Upright light bars on a warehouse robot's two front corners show its state to people nearby. Design the translucent part, which also holds the light board. Depths are from the cover's outer face.

- Cover: 3.5 mm wall, curved round the corner at a radius of about 105 mm, leaning back by 2.5°. Its slot is 102 mm high, with rounded ends, and is moulded straight sideways across the robot, at 35° to the wall's normal. It leaves 14 mm clear for a part pushed in square to the wall, but at the outer face it is 16.4 mm wide: 7 mm from the middle toward the robot's front, and 9.4 mm toward its flank.
- Board: 122 × 16 × 1.6 mm, with a 3.2 mm hole at each end, 112 mm apart; it carries a row of LEDs.
- The light should look like one even bar, not dots.
- The bar must be flush with the cover, so that nothing catches on it, and must survive knocks and wiping.
- No fixings visible outside.
- The same part should fit left and right: 2,000 a year.

An even bar needs a diffusing skin and some distance. The part is moulded in opal polycarbonate, which scatters the light and stands knocks. Two bosses hold the board upright, 17 mm behind the outer face at mid-height, so the light spreads over about 14 mm there before it meets the 2.5 mm front. As the cover leans back, this is about 12 mm at the top of the bar and 16 mm at the bottom.

That front follows the cover's curve and lean, so its face lies flush. It has 0.3 mm to spare at the slot's ends and along the edge toward the robot's front. Along the edge toward the flank, the slanting slot leaves a groove 2.7 mm wide at the face and as deep as the wall, where things would catch. A wider bar wouldn't pass the 14 mm that the slot leaves clear. So once the bar is bonded in, the groove is filled from outside with alkoxy-cure silicone, which doesn't attack polycarbonate, and wiped flush. The silicone is opaque, so that no light leaks out beside the bar. Behind the wall, a flange 2 mm thick, 24 mm wide and 122 mm high is bonded to the cover's inside. It hides the joint and stops the bar from being pushed out.

The bosses stand 56 mm above and below the middle, beyond the ends of the slot, where they cast no shadow. Their holes take 2.9 mm tapping screws from behind.

The shape is the same on both sides of its upright middle plane, so one mould serves both corners. Sides have 0.6° of draft.

CAD program (CadQuery, mm):

```python
"""Front lens. z = 0 is the cover's outer face at the bar's mid-height; z points out of the cover, and y up."""

import math
import cadquery as cq

CLEARANCE = 20
CORNER_R = 110
LEAN = 2.5
WALL, THIN, BOND = 3.5, 2.5, 0.1  # covers, fittings, glue line
LIGHT_L, LIGHT_W, LIGHT_SCREW, LIGHT_DEPTH = 102, 14, 56, 17
LIGHT_Z = 123


def tan(angle):
    return math.tan(math.radians(angle))


def drafted(by, z0, z1, lean, true_at=0):
    """The light's slot, grown by that much all round; it narrows from z0 to z1 by the angle, and has its size at true_at."""
    extra = 2 * (by + (true_at - z0) * tan(lean))
    return (
        cq.Workplane("XY", origin=(0, 0, z0))
        .slot2D(LIGHT_L + extra, LIGHT_W + extra, 90)
        .extrude(z1 - z0, taper=lean)
    )


def peg(d, z0, z1, lean=1):
    """A drafted round boss or core pin, d across at z0 and narrower toward z1."""
    return (
        cq.Workplane("XZ")
        .polyline([(0, z0), (d / 2, z0), (d / 2 - abs(z1 - z0) * tan(lean), z1), (0, z1)])
        .close()
        .revolve(360, (0, 0, 0), (0, 1, 0))
    )


def leaned(z):
    """How far the wall has leaned in at that height."""
    return (z - CLEARANCE) * tan(LEAN)


def behind_wall(radius, z, inset):
    """What lies that far behind a curved wall, seen from a place on it."""
    r, reach = radius - leaned(z), 2 * LIGHT_L
    low, high = r - inset + reach * tan(LEAN), r - inset - reach * tan(LEAN)
    return (
        cq.Workplane("XY", origin=(0, 0, -r))
        .polyline([(0, -reach), (low, -reach), (high, reach), (0, reach)])
        .close()
        .revolve(360, (0, 0, 0), (0, 1, 0))
    )


LIGHT_SCREWS = [(0, way * LIGHT_SCREW) for way in (-1, 1)]
TAPPING_PILOT = {2.9: 2.3, 3.5: 2.8, 4.2: 3.4}

z = LIGHT_Z
long = 2 * LIGHT_SCREW + 10
depth = LIGHT_DEPTH

# the groove left toward the flank is filled with silicone after bonding
bar = drafted(-0.3, -depth, 5, 0.6, -WALL).intersect(behind_wall(CORNER_R, z, 0))
flange = (
    cq.Workplane("XY", origin=(0, 0, -depth))
    .rect(LIGHT_W + 10, long)
    .extrude(depth)
    .edges("|Z")
    .fillet(6)
    .intersect(behind_wall(CORNER_R, z, WALL + BOND))
)
bar = bar.union(flange).cut(behind_wall(CORNER_R, z, WALL + BOND + 2))

for x, y in LIGHT_SCREWS:
    boss = peg(6.6, 0, -depth, 0.6).translate((x, y, 0))
    bar = bar.union(boss.intersect(behind_wall(CORNER_R, z, WALL + 1)))

# The inside of the bar, and the holes of its bosses.
bar = bar.cut(drafted(-THIN, -depth, 5, 0.6, -WALL).intersect(behind_wall(CORNER_R, z, THIN)))
for x, y in LIGHT_SCREWS:
    hole = peg(TAPPING_PILOT[2.9] + 0.1, -depth, 0, 0.6).translate((x, y, 0))
    bar = bar.cut(hole.intersect(behind_wall(CORNER_R, z, WALL + BOND + 1.3)))

result = bar
```
